This is the underside of a hand-held mouse that slides on a smooth pad and steers a bonder's table through a 6 mm rod, which leans up to 32.5° any way. Taking the pad's surface under the rod's swivel as datum (mm, x to the operator, z up), it holds a swivel ring of 16 diameter and 5 height centred at z 30, with a 3 mm screw that reaches 10 from the ball's centre toward -y and tilts with the rod; two 7 mm square switches facing up at (-22,±11,24); and one facing -y at (42,-10,24). A shell reaching from x -70 to 80 and y ±62, with a 2.5 wall, drops over it and lifts off by hand, held and placed by 6 x 3 magnets whose joint faces lie at (-50,0,5) and (48,±38,5); push is a few newtons, and 300 are needed a year.

The sole has to be a flat slider, a tower for the swivel and a mount for three switches. One polyurethane casting does all three at 300 a year, and only the swivel's seat is bored afterwards.

The plate is 4 mm thick and follows the shell's outline 3.5 mm inside it. A conical tower rises to z 32.5, with a 16.03 mm bore that leaves room for adhesive around the ring.

Below the ring the tower is hollow. At 32.5° the rod's far side lies 30 x tan 32.5° + 3/cos 32.5° = 22.7 mm from the centre at pad level, so the hollow opens to 23.5 mm radius there. A slot 6.6 mm wide toward -y frees the screw.

Two blocks bring the switches to their places. The magnet pockets have their floors at z 2, so the 3 mm magnets stand 1 mm above the plate and locate the shell.

The model, in build123d:

```python
"""Mouse sole."""

from build123d import *

X, Y, Z = Vector(1, 0, 0), Vector(0, 1, 0), Vector(0, 0, 1)
ADD = Mode.ADD
CUT = Mode.SUBTRACT
SIDES = (-1, 1)
HERE = [Location()]


def seat(at, out=Z, across=None):
    """A place whose z axis points out of the work, as a screw's head does."""
    return Location(Plane(origin=at, z_dir=out, x_dir=across))


def raised(seats, by):
    return [s * Pos(0, 0, by) for s in seats]


def within(frames, seats):
    return [f * s for f in frames for s in seats]


BONDED = 0.03
MOUSE_RATIO = 6
FULCRUM_Z, BODY_BALL_Z = 46, 57
MOUSE_BALL_Z = FULCRUM_Z + MOUSE_RATIO * (BODY_BALL_Z - FULCRUM_Z)
SWIVEL_D = 16
SWIVEL_W = 5
SWIVEL_LIP = 14
KEY_ROOM = 6.6
PAD_Z = 82
SOLE_T = 4
SHELL_MAGNETS, SHELL_MAGNET = [Pos(x, y, SOLE_T + 1) for x, y in ((-50, 0), (48, 38), (48, -38))], (6, 3)  # the sole's three stand into the shell's bosses and place it
SOLE_SEAT = Pos(0, 0, MOUSE_BALL_Z - PAD_Z + SWIVEL_W / 2)
KEYS = [seat((-22, s * 11, 24)) for s in SIDES] + [seat((42, -10, 24), -Y, X)]


def block(xs, ys, zs, mode=ADD, at=HERE):
    with Locations(*within(at, [Pos(sum(xs) / 2, sum(ys) / 2, sum(zs) / 2)])):
        Box(*(abs(b - a) for a, b in (xs, ys, zs)), mode=mode)


def rounds(seats, d, z0, z1, mode=ADD):
    with Locations(*raised(seats, (z0 + z1) / 2)):
        Cylinder(d / 2, abs(z1 - z0), mode=mode)


def bores(seats, d, z0, z1):
    rounds(seats, d, z0, z1, CUT)


def outline(*corners):
    """A closed sketch through (u, v) or (u, v, corner radius)."""
    with BuildSketch(mode=Mode.PRIVATE) as sketch:
        Polygon(*[c[:2] for c in corners], align=None)
        for c in corners:
            if len(c) > 2 and c[2] > 0:
                fillet(sketch.vertices().sort_by_distance((*c[:2], 0))[0], c[2])
    return sketch.sketch


def oblong(us, vs, r=0):
    return outline((us[0], vs[0], r), (us[1], vs[0], r), (us[1], vs[1], r), (us[0], vs[1], r))


def prism(sketch, plane, a, b, taper=0):
    """The sketch on the plane, drawn from height a to b, narrowing toward b."""
    face = sketch.face() if sketch.face().normal_at().Z > 0 else -sketch.face()
    solid = Solid.extrude_taper(face, Z * abs(b - a), taper) if taper else Solid.extrude(face, Z * abs(b - a))
    return plane.offset(a) * (solid if solid.center().Z * (b - a) > 0 else solid.mirror(Plane.XY))


def plan(sketch, z0, z1, mode=ADD, taper=0):
    add(prism(sketch, Plane.XY, z0, z1, taper), mode=mode)


def turned(*profile, mode=ADD):
    revolve(Plane.XZ * outline(*profile), Axis.Z, mode=mode)


SKIRT = ((-70, 0), (-59, 35), (-28, 57), (10, 62), (48, 55), (73, 33), (80, 0))
HUMP = ((-38, 0), (-33, 21), (-12, 29), (18, 31), (49, 30), (68, 20), (74, 0))
CREST, BRIM = Vector(9, 0, 0), 31


def mouse_wire(way, inset, z):
    """A level line of the shell: the skirt's outline passes into the hump's across the brim, and that shrinks to the crest."""
    half = [Vector(a) + (Vector(b) - a) * min(way / BRIM, 1) + (CREST - b) * max(way / BRIM - 1, 0) for a, b in zip(SKIRT, HUMP)]
    points = [p - (p - CREST).normalized() * inset + Z * z for p in half + [Vector(p.X, -p.Y) for p in half[-2:0:-1]]]
    tangents = [(ahead - back) / 2 for back, ahead in zip(points[-1:] + points, points[1:] + points[:1])]
    return Wire([Edge.make_spline(points, tangents, periodic=True, parameters=list(range(len(points) + 1)), scale=False)])


seat_d = SWIVEL_D + BONDED

ball = MOUSE_BALL_Z - PAD_Z
with BuildPart() as sole:
    extrude(Face(mouse_wire(0, 3.5, 0)), SOLE_T, dir=Z)
    turned((0, SOLE_T), (25, SOLE_T), (12, ball - 6), (11.5, ball + SWIVEL_W / 2), (0, ball + SWIVEL_W / 2))
    plan(oblong((-26, -8), (-15, 15), 2), SOLE_T, KEYS[0].position.Z)
    plan(oblong((36, 48), (KEYS[2].position.Y, -3), 1.5), SOLE_T, 29)
    turned((0, 0), (23.5, 0), (SWIVEL_LIP / 2, ball - 4), (SWIVEL_LIP / 2, ball), (0, ball), mode=CUT)
    bores([SOLE_SEAT], seat_d, -SWIVEL_W, 0)
    block((-KEY_ROOM / 2, KEY_ROOM / 2), (-SWIVEL_D, 0), (ball - 7.5, ball + SWIVEL_W), CUT)
    bores(SHELL_MAGNETS, SHELL_MAGNET[0] + 0.1, -SHELL_MAGNET[1], 0)

result = sole.part
```
